Two lift-out tanks of a cleaning robot stand in this well and join its suction ports. Origin: robot's centre at floor level; x left, y rear, mm.

- Steel frame: top z 398, opening x ±138.5, y -163.5 to 180.5; M4 threads (±146,-95/120)
- Posts, 16 square, stand on the frame: (±147,-50), (±95,199)
- Tanks' floors: z 309. Waste tank, 115 N: rim x ±132, y -24 to 174, z 527. Dust tank: rim x ±120, y -156 to -46, z 496. Both narrow downward by 0.6°
- Ports, 25 bore, with 4.5 foam rings: hoses below (0,130), (-75,-90); manifold below (90,5.2), (46.7,-76.2)
- Manifold's nine post tops, z 303.5, for 2.9 screws: (118,20), (50,20), (28,-6/-106/-136), (118,-136), (120,-90/-30), (84,-80)
- A driver must reach panel screws at z 378: left y -110/162, right y 138/162, rear x ±45
- Water tank below, from y -30 back: z 300, with a groove for the rear hose at x ±22, from y 100 back

The well has to carry two tanks, seal four ports and keep spilt water off what lies below. A single tub does all three. It is moulded in ABS with 2.5 mm walls, drawn from above, with a flange that rests on the steel frame and takes four screws.

The floor's top is at z 306, and the tanks stand on ribs 3 mm high. They stop the squeeze of the 4.5 mm foam rings at a third, however heavy the tank is. An empty tank is light, so the rings must be of soft foam to be squeezed as far; the suction helps, as it draws the tank down. Ribs 12 mm high guide each tank's foot with 0.4 mm of play, so that it comes down over its ports.

Two spigots, 29 mm across and 18 mm long, take the hoses. The floor's underside at z 303.5 lies flat on the manifold's posts.

Six holes of 10 mm in the walls, drilled after moulding, let a driver through to the panel screws. The flange is cut out round the four posts, which therefore stand on steel and not on plastic.

The model, in build123d:

```python
"""Tank well."""

import math
from build123d import *

X, Y, Z = Vector(1, 0, 0), Vector(0, 1, 0), Vector(0, 0, 1)
CUT = Mode.SUBTRACT
SIDES = (1, -1)  # left, right
INNER_WALL = 2.5
CLEAR = {3: 3.4, 4: 4.5, 5: 5.5, 6: 6.6}  # clearance holes
PLATE = 3
FRAME_Z = 395
FRAME_TOP = FRAME_Z + PLATE
POST = 16
BOSS_Z = 378
BACK_BOSSES = (45, -45)
FLANK_BOSSES = {1: (-110, 162), -1: (138, 162)}
WELL_X, WELL_Y, WELL_Z, WELL_BOLTS = 135, (-160, 177), 306, [(146, -95), (146, 120)]
TANK_Z, WASTE_X, WASTE_Y, WASTE_TOP, DUST_X, DUST_Y, DUST_TOP, TANK_DRAFT = 309, 132, (-24, 174), 527, 120, (-156, -46), 496, 0.6
WET_INLET, DRY_INLET, SHUTTER, SHUTTER_R, WET_ANGLE, DRY_ANGLE = (0, 130), (-75, -90), (105, -55), 62, 104, 200
MANIFOLD_POSTS = [(118, 20), (50, 20), (28, -6), (28, -106), (28, -136), (118, -136), (120, -90), (120, -30), (84, -80)]
COWL_POSTS = [(147, -50, 107), (95, 199, 142)]


def tan(degrees):
    return math.tan(math.radians(degrees))


def polar(centre, radius, degrees):
    return centre[0] + radius * math.cos(math.radians(degrees)), centre[1] + radius * math.sin(math.radians(degrees))


def both(points):
    """The points and their mirror images across the robot's middle."""
    return [(side * p[0], *p[1:]) for p in points for side in SIDES]


def facing(at, way):
    way = Vector(way)
    return Plane(at, x_dir=Y if abs(way.X) > 0.9 * way.length else X - way.normalized() * way.normalized().X, z_dir=way)


def level(z):
    return Plane.XY.offset(z)


def rod(at, way, d, length, draft=0):
    """A cylinder from a point; with draft, a cone that narrows on its way."""
    if draft:
        return Solid.make_cone(d / 2, d / 2 - length * tan(draft), length, facing(at, way))
    return Solid.make_cylinder(d / 2, length, facing(at, way))


def outline(corners, radius=0):
    """A polygon with rounded corners; a third number in a corner is its own radius."""
    points, runs = [Vector(*c[:2]) for c in corners], []
    for k, p in enumerate(points):
        r = corners[k][2] if len(corners[k]) > 2 else radius
        a, b = (points[k - 1] - p).normalized(), (points[(k + 1) % len(points)] - p).normalized()
        half = math.acos(max(-1, min(1, a.dot(b)))) / 2
        runs.append((p + a * (r / math.tan(half)), p + (a + b).normalized() * (r / math.sin(half) - r), p + b * (r / math.tan(half))) if r else (p,))
    edges = []
    for run, following in zip(runs, runs[1:] + runs[:1]):
        edges += [Edge.make_three_point_arc(*run)] if len(run) == 3 else []
        edges += [Edge.make_line(run[-1], following[0])] if (run[-1] - following[0]).length > 1e-5 else []
    face = Face(Wire(edges))
    return face if face.normal_at().Z > 0 else -face


def oblong(centre, a, b, radius=0):
    return outline([(centre[0] + i * a / 2, centre[1] + j * b / 2) for i, j in ((1, 1), (-1, 1), (-1, -1), (1, -1))], radius)


def prism(face, plane, depth, draft=0):
    """A sketch drawn out from a plane; with draft it narrows on its way."""
    face = plane * face if depth > 0 else -(plane * face)
    return Solid.extrude_taper(face, plane.z_dir * depth, draft) if draft else Solid.extrude(face, plane.z_dir * depth)


def span(x, ys, radius, inset=0):
    """A rounded rectangle from -x to x between two values of y."""
    return oblong((0, sum(ys) / 2), 2 * (x - inset), ys[1] - ys[0] - 2 * inset, radius - inset)


def holes(points, d, plane, depth):
    """Drills the piece in work from a plane, along its normal or, with a negative depth, against it."""
    way = plane.z_dir * math.copysign(1, depth)
    add([rod(plane.from_local_coords(p), way, d, abs(depth)) for p in points], mode=CUT)


WET_OUTLET, DRY_OUTLET = (tuple(round(v, 1) for v in polar(SHUTTER, SHUTTER_R, a)) for a in (WET_ANGLE, DRY_ANGLE))
PORTS = [WET_INLET, WET_OUTLET, DRY_INLET, DRY_OUTLET]


def well_tub(inset):
    return prism(span(WELL_X, WELL_Y, 14, inset - INNER_WALL), level(FRAME_TOP + INNER_WALL), WELL_Z - INNER_WALL + inset - FRAME_TOP - INNER_WALL, 1)


PANEL_ACCESS = [((side * (WELL_X - 3), y, BOSS_Z), X * side) for side in SIDES for y in FLANK_BOSSES[side]] + [((x, WELL_Y[1] - 3, BOSS_Z), Y) for x in BACK_BOSSES]
drilled = True

under = WELL_Z - INNER_WALL
with BuildPart() as well:
    add(well_tub(0))
    add(prism(outline([(151, -166, 36), (151, 207, 42), (-151, 207, 42), (-151, -166, 36)]), level(FRAME_TOP), INNER_WALL))
    add(well_tub(INNER_WALL), mode=CUT)
    add([rod((*p, under), -Z, 29, 18, 1) for p in (WET_INLET, DRY_INLET)])  # hose spigots
    add([prism(oblong((x, y), 2, 60), level(WELL_Z), TANK_Z - WELL_Z) for x in (-112, 112) for y in (-100, 70, 135)])  # the tanks stand on these ribs
    waste, dust = (0.4 - (top - TANK_Z) * tan(TANK_DRAFT) for top in (WASTE_TOP, DUST_TOP))  # from each tank's rim to its locating ribs
    guides = [(x + gap, WELL_X - 1, y - 1, y + 1) for x, gap, ys in ((WASTE_X, waste, (60, 135)), (DUST_X, dust, (-75, -125))) for y in ys]
    guides += [(29, 31, *ys) for ys in ((WELL_Y[0] + 1, DUST_Y[0] - dust), (DUST_Y[1] + dust, WASTE_Y[0] - waste), (WASTE_Y[1] + waste, WELL_Y[1] - 1))]
    add([prism(oblong((side * (x0 + x1) / 2, (y0 + y1) / 2), x1 - x0, y1 - y0), level(WELL_Z), 12, 1) for x0, x1, y0, y1 in guides for side in SIDES])
    add([rod((*p, WELL_Z), -Z, 25, 21, 1) for p in PORTS], mode=CUT)
    holes(MANIFOLD_POSTS, CLEAR[3], level(WELL_Z), -INNER_WALL)
    holes(both(WELL_BOLTS), CLEAR[4], level(FRAME_TOP), INNER_WALL)
    add([prism(oblong(p[:2], POST + 1.6, POST + 1.6, 1), level(FRAME_TOP), INNER_WALL) for p in both(COWL_POSTS)], mode=CUT)  # the cowl's posts stand on the steel
    if drilled:
        add([rod(at, way, 10, 8) for at, way in PANEL_ACCESS], mode=CUT)  # a driver reaches the panels' screws from inside the well

result = well.part
```
